A light coil spring keeps the return valve of a radiator cap closed. It stands on a flat seat and pushes up on this part, which is fixed to the valve's stem. Heights are in mm above the seat.

- Spring: 5.0 outside, 5.5 long when the valve is shut, 0.6 N then and 1.3 N at full stroke.
- Stem: 3 in diameter up to a shoulder at 5.5; above it a 2.1 spigot, whose end is spread to 2.8.
- The valve and this part move down together, and must stop after 1.5.
- Flow ports in the seat begin 3.6 from the axis and must stay open at that stop.
- The housing round it is 12.8 inside.
- Hot glycol coolant.

Needed: 1,000,000 a year, as cheaply as possible.

The part must hold the spring's top and also end the stroke, so I turn a plain washer into a deep cup, upside down over the spring.

Its roof has a 2.1 mm hole and sits on the stem's shoulder, with the spread spigot above. The wall reaches 4 mm down from the roof's underside, to 1.5 mm above the seat. After that stroke the rim lands and the valve stops; the coils are not used as a stop.

Outside it is 7 mm across, so the rim lands 3.5 mm from the axis, just inside the ports at 3.6. Inside, 6.4 mm leaves 0.7 mm round the spring, which therefore does not rub.

With loads near 1 N, 0.3 mm brass C260 is enough, and it draws easily to this depth. The cup is blanked, drawn, restruck to a 0.5 mm inside corner, pierced, trimmed at the rim, whose height sets the stroke, and tumbled.

The part in FreeCAD (millimetres):

```python
"""Spring cup. It traps the vacuum spring on the stem, and its rim ends the valve's travel.

Z = 0 is the underside of the roof, 5.5 above the spring's seat with the valve shut.
"""

import FreeCAD as App
import Part
from FreeCAD import Vector

BEND_R = 0.5  # inside corner under the roof, restruck
SPIGOT_D = 2.1
CUP_T, CUP_D = 0.3, 7
VAC_FITTED = 5.5
VAC_TRAVEL = 1.5

r = CUP_D / 2 - CUP_T
depth = VAC_FITTED - VAC_TRAVEL

inside = Part.makeCylinder(r, depth, Vector(0, 0, -depth))
top_edge = max(inside.Edges, key=lambda e: e.CenterOfMass.z)
inside = inside.makeFillet(BEND_R, [top_edge])

cup = Part.makeCylinder(CUP_D / 2, depth + CUP_T, Vector(0, 0, -depth))
top_edge = max(cup.Edges, key=lambda e: e.CenterOfMass.z)
cup = cup.makeFillet(BEND_R + CUP_T, [top_edge])

spigot_hole = Part.makeCylinder(SPIGOT_D / 2, 3 * CUP_T, Vector(0, 0, -CUP_T))
cup = cup.cut(inside).cut(spigot_hole)

result = cup
Part.show(result)
```
